Each sliding table of a soldering robot runs over a bed that is roofed by a loose cover strip, and this part closes one end of the bed and carries that end of the strip. From the middle of the bed, at the level of the deck around it, the bed's end face has M4 threads 46 mm to either side and 6 mm up; the strip, 123 mm wide with its top 28 mm up, has M3 threads 57.5 mm to either side and 23 mm up, and ends flush with the bed. The table passes 35 mm above the deck. Someone leaning on the strip puts 50 N on each end, solder splashes are normal, and 1,200 are needed a year.

The strip can't be held from below along its length, because the table's saddle passes there, so its weight and any hand on it go through this plate into the bed. That is 25 N on each M3 screw: over 3 x 3 mm of plate, under 3 MPa. Handling and looks set the thickness, not strength.

It is a flat piece of 3 mm 5052-H32, laser-cut and powder coated against flux. With no bends, one cut gives outline and holes.

The outline follows the strip: 123 wide, flush with its top, with the same sort of small corner, 1.5 mm. The full plate shuts splashes out of the bed's end. Its lower edge stays 0.2 mm above the deck, so the screws, not the deck, set its height. Clearance holes of 4.5 and 3.4 mm take up small errors between bed and strip.

The model, in CadQuery:

```python
"""Y end cap. z = 0 lies 11 mm below the top of the deck, in the middle of the bed's width."""

import cadquery as cq

DECK_Z = 135
BED_Z = 124
STRIP_W, STRIP_TOP, CAP_T = 123, 39, 3
CAP_LOW, CAP_HIGH = [(-46, 17), (46, 17)], [(-57.5, 34), (57.5, 34)]
CLEAR = {3: 3.4, 4: 4.5, 5: 5.5, 6: 6.6, 8: 9}

cap_bottom = DECK_Z - BED_Z + 0.2

cap = (
    cq.Workplane("XZ")
    .center(0, (cap_bottom + STRIP_TOP) / 2)
    .rect(STRIP_W, STRIP_TOP - cap_bottom)
    .extrude(CAP_T)
    .edges("|Y")
    .fillet(1.5)
    .faces("<Y")
    .workplane(origin=(0, 0, 0))
    .pushPoints(CAP_LOW)
    .hole(CLEAR[4])
    .pushPoints(CAP_HIGH)
    .hole(CLEAR[3])
)

result = cap
```
